On the right of a pool cleaner, one part carries the wheels, shaft bushes and cover. Positions are x/z in mm, x forward from mid-machine, z from the pool floor; "out" is the distance from the centre plane.

- Hull bosses, 7.6 diameter at their ends, end 142 out; 3.5 mm screws at -120/34, -120/56, 76/36, 74/88, 116/60.
- Front wheel at 152/68.7: bore 20.35, tapering 0.6 degrees a side, hub 157 to 185.5 out; its ring gear, radius 62.5, starts 146.5 out. A screwed cap keeps it on.
- Keyed, barbed bushes, 18 diameter, barbs 5.5 behind the flange, keys 2 wide pointing forward: flanges 145 out at 174.8/32.2 and 121.6/99.1, and 160 out at -185/36.8.
- Cover: four barbed 11 mm pegs, 85 (±16) and 240 (±24) along the line from rear to front axle, their shoulders seating 178 out and their barbs catching 162 out. A screwdriver frees the rear two.
- Steel weight 80 x 40 x 4, centred 165 along; its lid's screws at ±52.
- A track runs round the front and rear wheels, 162 to 196 out.
- At the front wheel, 179 out: 60 N steady rearward from the track, 45 N upward; at a stall, up to 320 N from its gears, 153 out.
- 60,000 a year, under water.

The steady 60 N would make plain PP creep, so the frame is moulded in PP-GF30. A 3 mm plate seats on the hull's bosses. It widens to a disc of radius 62 that closes the ring gear's open side.

The wheel runs on a hollow stub, 20 mm at its root, on a cone that spreads the load into the plate. At the root, 75 N at 22 mm and the gears' 320 N at 4 mm give (1,650 + 1,280)/530 mm³ = 5.5 MPa. Three ribs behind the cone carry the load to the screws. The stub has the same 0.6 degree taper as the bore, so play is even along it.

A raised border, 11 mm high, and ribs stiffen the rear arm. Each bush seat has a step for the barb and a slot for the key. The pegs' sockets widen behind a step 162 mm out, and slots beside the rear two admit the screwdriver. A low rim holds the weight.

The part in FreeCAD (millimetres):

```python
"""Right frame."""

import math
import FreeCAD as App
import Part
from FreeCAD import Vector

WALL = 2.5
THICK_WALL = 3
DRAFT = 1
FINE_DRAFT = 0.6


def slope(angle):
    return math.tan(math.radians(angle))


def polar(radius, angle):
    return Vector(radius * math.cos(math.radians(angle)), radius * math.sin(math.radians(angle)), 0)


PILOT_D = 2.95
CLEAR_D = 4
BOSS_D = 7.6
TRACK_PITCH = 10
FRONT_TEETH = 40
REAR_TEETH = 20
TRACK_BAND = 3
TREAD_HIGH = 3.5
FRONT_R = FRONT_TEETH * TRACK_PITCH / math.tau
REAR_R = REAR_TEETH * TRACK_PITCH / math.tau
FRONT_X = 152
REAR_X = -185
FRONT_Z = FRONT_R + TRACK_BAND / 2 + TREAD_HIGH
REAR_Z = REAR_R + TRACK_BAND / 2 + TREAD_HIGH
WHEELBASE = math.hypot(FRONT_X - REAR_X, FRONT_Z - REAR_Z)
RAKE = math.degrees(math.atan2(FRONT_Z - REAR_Z, FRONT_X - REAR_X))
MODULE = 2
RING_TEETH = 56
PINION_TEETH = 13
MESH_R = MODULE * (RING_TEETH - PINION_TEETH) / 2
BRUSH_ANGLE = -58
DRIVE_ANGLE = 135
BRUSH_X, BRUSH_Z, _ = Vector(FRONT_X, FRONT_Z, 0) + polar(MESH_R, BRUSH_ANGLE)
DRIVE_X, DRIVE_Z, _ = Vector(FRONT_X, FRONT_Z, 0) + polar(MESH_R, DRIVE_ANGLE)
FRAME_SCREWS = [(-120, 34), (-120, 56), (76, 36), (74, 88), (116, 60)]
FRAME_PILOTS = FRAME_SCREWS[-2:]
FRAME_Y = 142
FRAME_OUT = FRAME_Y + THICK_WALL
GUARD_R = 62
STUB_D = 20
STUB_ROOT = 156.7
PEDESTAL_R = 26
HUB_RIBS = (155, 177, 205)
HUB_END = 185.5
BUSH_D = 18
BUSH_SEAT = 5.4
REAR_BUSH_Y = 160
PEGS = [(85, 16), (85, -16), (240, 24), (240, -24)]
PEG_D = 11
SOCKET_Y = 178
SOCKET_STEP = 162
TRIM_AT = 165
TRIM = (80, 40, 4)
TRIM_SCREWS = (-52, 52)

UP = Vector(0, 0, 1)
FRONT = Vector(FRONT_X, FRONT_Z, 0)
RAKED = App.Placement(Vector(REAR_X, REAR_Z, 0), App.Rotation(UP, RAKE))


def block(x0, x1, y0, y1, z0, z1, draft):
    """A block that has these sizes at z0 and narrows toward z1."""
    y0, y1 = sorted((y0, y1))
    sections = []
    for z in (z0, z1):
        less = abs(z - z0) * slope(draft)
        corners = [
            Vector(x0 + less, y0 + less, z),
            Vector(x1 - less, y0 + less, z),
            Vector(x1 - less, y1 - less, z),
            Vector(x0 + less, y1 - less, z),
        ]
        sections.append(Part.makePolygon(corners + corners[:1]))
    return Part.makeLoft(sections, True, True)


def post(x, y, z0, z1, d, draft=0):
    """A round of diameter d at its start that narrows toward its end."""
    high = abs(z1 - z0)
    way = Vector(0, 0, math.copysign(1, z1 - z0))
    if draft:
        return Part.makeCone(d / 2, d / 2 - high * slope(draft), high, Vector(x, y, z0), way)
    return Part.makeCylinder(d / 2, high, Vector(x, y, z0), way)


def turned(*profile):
    """A profile of (radius, z) turned about z."""
    points = [Vector(r, 0, z) for r, z in profile]
    return Part.Face(Part.makePolygon(points + points[:1])).revolve(Vector(0, 0, 0), UP, 360)


def boss(x, y, mouth, root):
    """A screw boss that thickens from its mouth toward its root."""
    return post(x, y, mouth, root, BOSS_D, -FINE_DRAFT)


def pilot(x, y, mouth, depth):
    return post(x, y, mouth - math.copysign(0.1, depth), mouth + depth, PILOT_D, FINE_DRAFT)


def collar(x, y, floor, mouth):
    """A socket with a lead-in that locates the end of a screw boss."""
    r, high = BOSS_D / 2 + 0.05, mouth - floor
    ring = turned((r, 0), (r + 2.5, 0), (r + 2.4, high), (r + 0.7, high), (r + 0.05, 0.7 * high))
    return ring.translated(Vector(x, y, floor))


def raked(along, off=0):
    """The place in the side view that lies so far along and off the line from the rear axle to the front one."""
    spot = RAKED.multVec(Vector(along, off, 0))
    return spot.x, spot.y


def teardrop(front, rear, z):
    """Two arcs round the axles and their tangents, with the rear axle at the origin."""
    angle = math.degrees(math.acos((rear - front) / WHEELBASE))
    big = Vector(WHEELBASE, 0, z) + polar(front, angle)
    small = Vector(0, 0, z) + polar(rear, angle)
    big_low = Vector(big.x, -big.y, z)
    small_low = Vector(small.x, -small.y, z)
    return Part.Wire([
        Part.LineSegment(small, big).toShape(),
        Part.Arc(big, Vector(WHEELBASE + front, 0, z), big_low).toShape(),
        Part.LineSegment(big_low, small_low).toShape(),
        Part.Arc(small_low, Vector(-rear, 0, z), small).toShape(),
    ])


def release_slots():
    """Through these a screwdriver frees the barbs of the cover's rear pegs."""
    return [
        block(x - 2.8, x + 2.8, y, y + math.copysign(9.6, y), FRAME_Y - 1, SOCKET_STEP, FINE_DRAFT).transformed(RAKED.toMatrix())
        for x, y in PEGS if x < TRIM_AT
    ]


def hub_ribs():
    """A low hub on the guard's inner face, and three ribs from the stub's cone to the screws; they bear the track's pull."""
    hub = turned((PEDESTAL_R - 1.2, FRAME_Y), (PEDESTAL_R + 2, FRAME_Y), (PEDESTAL_R, FRAME_Y - 3.7), (PEDESTAL_R - 1, FRAME_Y - 3.7))
    outline = [(13, STUB_ROOT - 2), (PEDESTAL_R - 0.5, FRAME_Y + 1.5), (72, FRAME_Y + 1.5), (71.8, FRAME_Y - 1), (58, FRAME_Y - 11), (22, FRAME_Y - 11), (13.5, FRAME_Y - 2)]
    points = [Vector(x, -5, z) for x, z in outline]
    web = Part.Face(Part.makePolygon(points + points[:1])).extrude(Vector(0, 10, 0))
    rib = web.common(block(0, 80, -1.4, 1.4, STUB_ROOT, FRAME_Y - 12, FINE_DRAFT))
    ribs = [rib.rotated(Vector(0, 0, 0), UP, a) for a in HUB_RIBS]
    return [part.translated(FRONT) for part in [hub] + ribs]


def side_frame():
    """Side frame: rear arm, gear guard with the stub axle on a cone, and sockets for the cover. Its y is the height over the pool floor, its z the distance from the centre plane."""
    long, wide, thick = TRIM
    inner = FRAME_Y - 4
    bush_seats = [(BRUSH_X, BRUSH_Z, FRAME_OUT), (REAR_X, REAR_Z, REAR_BUSH_Y), (DRIVE_X, DRIVE_Z, FRAME_OUT)]

    ribs = Part.makeLoft([teardrop(48, 24, FRAME_OUT), teardrop(47.8, 23.8, FRAME_OUT + 11)], True, True)
    ribs = ribs.cut(Part.makeLoft([teardrop(48 - WALL, 24 - WALL, FRAME_OUT), teardrop(48.2 - WALL, 24.2 - WALL, FRAME_OUT + 11)], True, True))
    ribs = ribs.fuse([block(x - 1, x + 1, -24 - x * 0.06, 24 + x * 0.06, FRAME_OUT, FRAME_OUT + 10, FINE_DRAFT) for x in (26, 46)])
    ribs = ribs.fuse(block(10, 46, -1, 1, FRAME_OUT, FRAME_OUT + 10, FINE_DRAFT))
    ribs = ribs.cut(post(WHEELBASE, 0, FRAME_Y, 170, 2 * GUARD_R + 5, -DRAFT))
    ribs = ribs.fuse(block(TRIM_AT - long / 2 - 2.2, TRIM_AT + long / 2 + 2.2, -wide / 2 - 2.2, wide / 2 + 2.2, FRAME_OUT, FRAME_OUT + thick, DRAFT))
    ribs = ribs.cut(block(TRIM_AT - long / 2 - 0.2, TRIM_AT + long / 2 + 0.2, -wide / 2 - 0.2, wide / 2 + 0.2, FRAME_OUT, FRAME_OUT + 5, -DRAFT))
    ribs = ribs.removeSplitter()

    frame = Part.Face(teardrop(48, 24, FRAME_Y)).extrude(Vector(0, 0, THICK_WALL)).transformed(RAKED.toMatrix())
    frame = frame.fuse(post(FRONT_X, FRONT_Z, FRAME_Y, FRAME_OUT, 2 * GUARD_R)).removeSplitter()
    lip = post(FRONT_X, FRONT_Z, FRAME_Y, FRAME_Y - 3, 2 * GUARD_R - 1, 3).cut(post(FRONT_X, FRONT_Z, FRAME_Y, inner, 2 * GUARD_R - 7, -3))
    frame = frame.fuse(lip)
    frame = frame.fuse(ribs.transformed(RAKED.toMatrix())).removeSplitter()
    pedestal = turned((0, FRAME_OUT), (PEDESTAL_R, FRAME_OUT), (STUB_D / 2 + 3, STUB_ROOT), (0, STUB_ROOT))
    frame = frame.fuse(pedestal.translated(FRONT))
    frame = frame.fuse(post(FRONT_X, FRONT_Z, STUB_ROOT, HUB_END + 0.3, STUB_D, FINE_DRAFT))
    frame = frame.fuse([post(x, z, FRAME_Y, end, BUSH_D + 6, DRAFT) for x, z, top in bush_seats for end in (inner, top)])
    frame = frame.fuse([post(*raked(*peg), FRAME_OUT, SOCKET_Y, PEG_D + 6.5, FINE_DRAFT) for peg in PEGS])
    frame = frame.fuse([boss(*raked(TRIM_AT + a), FRAME_OUT + thick, FRAME_Y - 6) for a in TRIM_SCREWS]).removeSplitter()

    hollow = turned((0, FRAME_Y), (PEDESTAL_R - 1.2, FRAME_Y), (STUB_D / 2 + 1.8, STUB_ROOT - THICK_WALL), (0, STUB_ROOT - THICK_WALL))
    frame = frame.cut(hollow.translated(FRONT))
    bore = post(FRONT_X, FRONT_Z, FRAME_Y, HUB_END - WALL, STUB_D - 2 * WALL + 0.4, FINE_DRAFT)
    frame = frame.cut(bore.cut(boss(FRONT_X, FRONT_Z, HUB_END - 13, HUB_END)))
    frame = frame.fuse(hub_ribs() + [collar(x, z, FRAME_Y, FRAME_Y - 3.5) for x, z in FRAME_PILOTS]).removeSplitter()

    for x, z, top in bush_seats:
        frame = frame.cut([
            post(x, z, top, inner, BUSH_D),
            post(x, z, top - BUSH_SEAT, inner - 1, BUSH_D + 1.3, -DRAFT),
            Part.makeBox(13, 2.3, 2.3, Vector(x, z - 1.15, top - 2.3)),
        ])
    for peg in PEGS:
        frame = frame.cut([
            post(*raked(*peg), SOCKET_Y, SOCKET_STEP, PEG_D + 0.3, FINE_DRAFT),
            post(*raked(*peg), SOCKET_STEP, FRAME_Y - 1, PEG_D + 1.6, -FINE_DRAFT),
        ])
    frame = frame.cut(release_slots() + [post(x, z, FRAME_Y - 1, FRAME_OUT + 1, CLEAR_D) for x, z in FRAME_SCREWS])
    frame = frame.cut([pilot(*raked(TRIM_AT + a), FRAME_OUT + thick, -15) for a in TRIM_SCREWS] + [pilot(FRONT_X, FRONT_Z, HUB_END + 0.3, -15)])
    return frame.removeSplitter()


result = side_frame()
Part.show(result)
```
